- This is the largest anti-slip surface on a longboard; the rider's shoes stand and twist on it, often wet.
- It lies on the deck's flat, lacquered top. Datum: the nose tip, on the centre line.
- Deck edge from the nose, each side: arcs of 25 mm radius through 45°, 225 mm through 24° and 810 mm through 22°, then a slow taper: one arc, tangent to the last, towards a point 45 mm from the centre line and 985 mm behind the nose. The top edge is rounded to 5 mm.
- Four flush screw heads, 9.8 mm across, at 41.3 mm across x 54 mm along, centred 86 mm behind the nose. They must stay free for a key.
- The next panel's front edge is a wave: 677 mm behind the nose on the centre line, 664 mm at 36 mm to each side, repeating every 72 mm. A bare strip of 8 mm stays between.
- Yearly need: 10,000.

Shoes need grit, and the surface only passes the load to the deck, so a thin film is enough: 0.8 mm PVC with a grit coat and its own adhesive. A steel-rule die cuts it in one stroke, outline and holes together.

The edge runs parallel to the deck's, 11.5 mm inside it. That keeps the film 6.5 mm clear of the rounded rim, where it would have to bend and could start to peel. The panel comes out about 658 mm long and 222 mm wide.

Four 11 mm holes leave 0.6 mm round each screw head, so the film can be laid by hand and the screws still come out without lifting it. The rear edge repeats the next panel's wave at a constant 8 mm, with its bends rounded. The two corners at the rails stay sharp, so they must be pressed down well.

The model, in CadQuery:

```python
"""Main grip. The panels count from 0 at the nose.

The origin is on the deck's top face, at the middle of its length: the nose tip is at y = 500, and z points up.
"""

from math import atan2, cos, radians, sin, tan
import cadquery as cq

deck_length = 1000
rail_arcs = [(25, 45), (225, 24), (810, 22)]  # radius and turn of each arc, from the nose back
tail_width = 90
tail_angle = 18
truck_y = [414, -303]
bolt_pattern = (41.3, 54)  # standard short truck pattern, 1 5/8 x 2 1/8 in
grip_thick, grip_hole = 0.8, 11  # the holes leave room round the bolt heads
grip_border, grip_tail_border, grip_tail_width = 11.5, 16, 70
wave_y, wave_pitch, wave_count = -176, 68, 5
wave_step, wave_height, wave_radius, wave_gap = 36, 19, 21, 8
bolt_spots = [(x * bolt_pattern[0] / 2, y * bolt_pattern[1] / 2) for x, y in ((1, 1), (-1, 1), (-1, -1), (1, -1))]
deck_holes = [(x, middle + y) for middle in truck_y for x, y in bolt_spots]


def board_outline(border=0, tail_border=0, width=tail_width):
    """The right half of the deck's outline with a sharp tail, drawn in by the borders."""
    x, y, heading = 0, deck_length / 2 - border, 0
    outline = cq.Workplane("XY").moveTo(x, y)
    for radius, turn in rail_arcs:
        r = radius - border
        center_x = x - r * sin(radians(heading))
        center_y = y - r * cos(radians(heading))
        middle, end = [
            (center_x + r * sin(radians(a)), center_y + r * cos(radians(a)))
            for a in (heading + turn / 2, heading + turn)
        ]
        outline = outline.threePointArc(middle, end)
        (x, y), heading = end, heading + turn
    tip_y = tail_border - deck_length / 2
    corner = (width / 2, tip_y + tan(radians(tail_angle)) * width / 2)
    return outline.tangentArcPoint(corner, relative=False).lineTo(0, tip_y).close()


panel = 0

# One wavy gap, with concentric bends on its two sides
slope = atan2(wave_height, wave_step)
wave_end, wave_rise = 4 * wave_step, wave_gap / 2 / cos(slope)
wave = cq.Workplane("XY").moveTo(-wave_end, wave_rise)
for side in (1, -1):
    for k in range(-3, 4):
        up = 1 if k % 2 else -1  # crest or trough
        r = wave_radius + up * side * wave_gap / 2
        x = side * k * wave_step
        y = k % 2 * wave_height - up * wave_radius / cos(slope)
        dx, dy = side * r * sin(slope), up * r * cos(slope)
        wave = wave.lineTo(x - dx, y + dy).threePointArc((x, y + up * r), (x + dx, y + dy))
    wave = wave.lineTo(side * wave_end, side * wave_rise).lineTo(side * wave_end, -side * wave_rise)
wave = wave.close().extrude(grip_thick)

panels = (
    board_outline(grip_border, grip_tail_border, grip_tail_width)
    .extrude(grip_thick)
    .mirror("YZ", union=True)
)
for k in range(wave_count):
    panels = panels.cut(wave.translate((0, wave_y - k * wave_pitch, 0)))
panels = panels.cut(cq.Workplane("XY").pushPoints(deck_holes).circle(grip_hole / 2).extrude(grip_thick))

grip = sorted(panels.solids().vals(), key=lambda s: s.Center().y, reverse=True)[panel]

result = cq.Workplane(obj=grip)
```
